One enclosure under a vehicle's rear deck keeps dust and splashes off a motor controller (96 × 188 mm), a converter (90 × 104), two contactors (76 × 46), two modules (about 104 × 40) and a circuit board (90 × 140), which together give off about 170 W. It rests on two bars 381 mm apart, each with M6 screws 52 mm to either side of the middle, in a space 240 mm wide, 102 mm high and 459 mm long (fan and outlet filter already deducted), and draws out rearward with its separate lid on. Six M20 and two M32 cable connectors and an M12 gland pass through it, an 80 mm filter fan (76 mm bore, screws on a 71.5 mm square, 30 m³/h) blows in at the rear while an equal opening in front lets the air out, and 50 are made a year. The width of 240 mm holds only between two rails along the lowest 20 mm; above them the frame's posts stand 280 mm apart, and between the posts the sides are open to plugs, as is the underside between the bars.

I fold the box from one 1.5 mm DC01 sheet: a tray 236 × 422 mm with walls 94 mm high. Its corners are welded shut, since an open corner would let in splashes. The height leaves 8 mm for gasket, lid and the lift needed to draw it out.

The two ends belong to the air. Fan and outlet face each other, so the flow runs the box's whole length; 30 m³/h carries off 170 W with a rise of about 17 K. The connectors therefore go elsewhere: three on the left side, two on the right and three in the floor. Of the cable openings, only the gland shares the rear wall.

Sheet this thin holds no thread, so the holes for units, filters, lid and bars are sized for pressed-in nuts: 5.4 mm for M4 and 8.7 mm for M6. Every screw then goes in from one side.

The part in FreeCAD (millimetres):

```python
"""Electrical box. x runs to the right from the middle, y forward from the rear axle, z up from the box's underside.
Constants that end in _Z, TAIL_LOW and the seats in PORTS give heights above the ground, from which BOX_Z is taken off."""

import FreeCAD as App
import Part
from FreeCAD import Vector

TUBE = 30
TAIL_LOW = 310
SHEET = 1.5
BOX_HALF = 118
BOX_REAR = -232
BOX_FRONT = 190
BOX_H = 96
LID_GAP = 2
BOX_Z = TAIL_LOW + TUBE
BOX_SCREW_X, BEARER_YS, LID_SCREW_YS, LID_SCREW_DOWN = 52, (-209, 172), (-190, 70), 11
RECEIVER_X = 90
GLAND_Z = 365
FAN_BORE = 76
FAN_PITCH = 71.5
FAN_Z = 388
FAN_SCREWS = [(s * FAN_PITCH / 2, k * FAN_PITCH / 2) for s in (1, -1) for k in (1, -1)]
SIDE_PORT_Z, TAIL_PORT_Y, FLOOR_PORT_Y = 396, -170, 136
CONNECTORS = {"Power": (32, 19, 66), "Loom": (20, 11, 50)}
PORTS = {"power": ("Power", (-BOX_HALF, 56, SIDE_PORT_Z), (-1, 0, 0)), "payload": ("Loom", (-BOX_HALF, -130, SIDE_PORT_Z), (-1, 0, 0)),
         "left": ("Loom", (-BOX_HALF, TAIL_PORT_Y, SIDE_PORT_Z), (-1, 0, 0)), "right": ("Loom", (BOX_HALF, TAIL_PORT_Y, SIDE_PORT_Z), (1, 0, 0)),
         "front": ("Loom", (BOX_HALF, -83, SIDE_PORT_Z), (1, 0, 0)), "phases": ("Power", (80, FLOOR_PORT_Y, BOX_Z), (0, 0, -1)),
         "sensors": ("Loom", (40, FLOOR_PORT_Y, BOX_Z), (0, 0, -1)), "brake": ("Loom", (-98, FLOOR_PORT_Y, BOX_Z), (0, 0, -1))}
BOARD_AT = (60, -85)
BOARD_SCREWS = [(x, y) for x in (-39, 39) for y in (-64, 0, 64)]
UNITS = {"Main contactor": ((-54, 88), 56, [(-32, 0), (32, 0)]), "Contactor": ((-54, 24), 56, [(-32, 0), (32, 0)]),
         "Motor controller": ((-58, -100), 42, [(x, y) for x in (-40, 40) for y in (-88, 88)]), "Converter": ((62, 48), 38, [(0, -46), (0, 46)]),
         "Vehicle converter": ((-30, 136), 36, [(-44, 0), (44, 0)]), "Safety relay": ((50, -180), 36, [(-46, 0), (46, 0)])}
UP = Vector(0, 0, 1)


def holes(d, depth, way, points):
    """Cylinders that run along way from each point."""
    return [Part.makeCylinder(d / 2, depth, Vector(*p), Vector(*way)) for p in points]


def flange(a, b, t, height, over):
    """Folds a flange square up from a sheet on z = 0 to t, at a radius of t. The outer face of its bend runs from a to b, and the sheet,
    which lies toward the origin, ends 2 t short of it. The wall above the bend runs on by over at each end."""
    a, b = Vector(*a), Vector(*b)
    length = (b - a).Length
    along = (b - a) * (1 / length)
    out = along.cross(UP)
    if out.dot(a) < 0:
        out = out * -1
    centre = a + (UP - out) * (2 * t)
    middle = (out - UP).normalize()
    outer = [centre + v * (2 * t) for v in (out, middle, UP * -1)]
    inner = [centre + v * t for v in (UP * -1, middle, out)]
    bend = Part.Wire([Part.Arc(*outer).toShape(), Part.LineSegment(outer[2], inner[0]).toShape(),
                      Part.Arc(*inner).toShape(), Part.LineSegment(inner[2], outer[0]).toShape()])
    edge = [(-over, 2 * t), (length + over, 2 * t), (length + over, height), (-over, height), (-over, 2 * t)]
    wall = Part.makePolygon([a + along * u + UP * v for u, v in edge])
    return [Part.Face(bend).extrude(along * length), Part.Face(wall).extrude(out * -t)]


def tray(half, rear, front, side_h, end_h):
    """A sheet with four flanges whose ends meet in closed corners."""
    t, relief = SHEET, 2
    x, y0, y1, over = half - 2 * t - relief, rear + 2 * t + relief, front - 2 * t - relief, t + relief - 0.1
    sheet = Part.makeBox(2 * (x + relief), y1 - y0, t, Vector(-x - relief, y0, 0))
    parts = [Part.makeBox(2 * x, y1 - y0 + 2 * relief, t, Vector(-x, y0 - relief, 0))]
    for s, y in ((1, front), (-1, rear)):
        parts += flange((s * half, y0, 0), (s * half, y1, 0), t, side_h, over)
        parts += flange((-x, y, 0), (x, y, 0), t, end_h, over)
    return sheet.multiFuse(parts).removeSplitter()


t = SHEET
box = tray(BOX_HALF, BOX_REAR, BOX_FRONT, BOX_H - LID_GAP, BOX_H - LID_GAP)  # the welds that seal its corners and their reliefs are not drawn
cuts = []
for kind, (x, y, z), out in PORTS.values():
    cuts += holes(CONNECTORS[kind][0] + 0.3, t, [-v for v in out], [(x, y, z - BOX_Z)])
cuts += holes(FAN_BORE, BOX_FRONT - BOX_REAR, (0, 1, 0), [(0, BOX_REAR, FAN_Z - BOX_Z)])
cuts += holes(5.4, BOX_FRONT - BOX_REAR, (0, 1, 0), [(x, BOX_REAR, FAN_Z - BOX_Z + z) for x, z in FAN_SCREWS])
cuts += holes(5.4, 2 * BOX_HALF, (1, 0, 0), [(-BOX_HALF, y, BOX_H - LID_SCREW_DOWN) for y in LID_SCREW_YS])
cuts += holes(5.4, t, (0, 0, 1), [(u + du, v + dv, 0) for (u, v), _, screws in UNITS.values() for du, dv in screws])
cuts += holes(4.2, t, (0, 0, 1), [(BOARD_AT[0] + u, BOARD_AT[1] + v, 0) for u, v in BOARD_SCREWS])
cuts += holes(12.3, -BOX_REAR, (0, 1, 0), [(RECEIVER_X, BOX_REAR, GLAND_Z - BOX_Z)])
cuts += holes(8.7, t, (0, 0, 1), [(s * BOX_SCREW_X, y, 0) for s in (1, -1) for y in BEARER_YS])

result = box.cut(cuts)
Part.show(result)
```
